A two-wheeled robot of 125 g slides on one small foot under its nose, with about 0.05 N on it at a steady speed, on painted indoor floors whose joints stand up by as much as 1 mm. The foot sits in a 3 mm hole in a 1.6 mm circuit board, should hold the board's underside about 1.5 mm off the floor, and must stay in for good; measured from the hole's centre, the board ends 3.2 mm ahead and the nearest part on top begins 2.4 mm behind. Five a year are wanted.

Low friction and wear matter more than strength here, so the foot is acetal, turned from bar in one chucking.

The sliding face is a dome 1.5 mm high and 6 mm across, which gives a radius of 3.75 mm. It runs right up to the board and leaves no upright edge, so a 1 mm joint meets a slope of about 43° and lifts the nose. Its 3 mm half width stays inside the board's edge.

The stem fills the 3 mm hole. After fitting, its end is heat-staked into a head 4 mm across and 0.5 mm high, which clears the nearest part by 0.4 mm. The head needs 4² × 0.5 / 3² = 0.9 mm of stem standing above the board beforehand. Staking needs no screw, for which there is no height underneath.

The model, in build123d:

```python
"""Nose skid, drawn as it is after heat-staking. It is turned with a plain 3 mm stem, 2.5 mm long, whose end becomes the head over the board."""

from build123d import *

BOARD_T = 1.6
SKID_D = 6
SKID_H = 1.5
SKID_R = (SKID_H**2 + (SKID_D / 2) ** 2) / (2 * SKID_H)  # the dome runs right up to the board, and rides over a floor joint of 1 mm
SKID_HOLE, SKID_HEAD_D, SKID_HEAD_H = 3, 4, 0.5


def skid(stem):
    """A low dome whose shoulder lies on z = 0, under a stem of that outline."""
    with BuildPart() as dome:
        with BuildSketch(Plane.XZ):
            with BuildLine():
                Polyline((0, -SKID_H), *stem, (SKID_D / 2, 0))
                RadiusArc((SKID_D / 2, 0), (0, -SKID_H), SKID_R)
            make_face()
        revolve(axis=Axis.Z)
    return dome.part


stem, head, top = SKID_HOLE / 2, SKID_HEAD_D / 2, BOARD_T + SKID_HEAD_H

result = skid([(0, top), (head, top), (head, BOARD_T), (stem, BOARD_T), (stem, 0)])
```
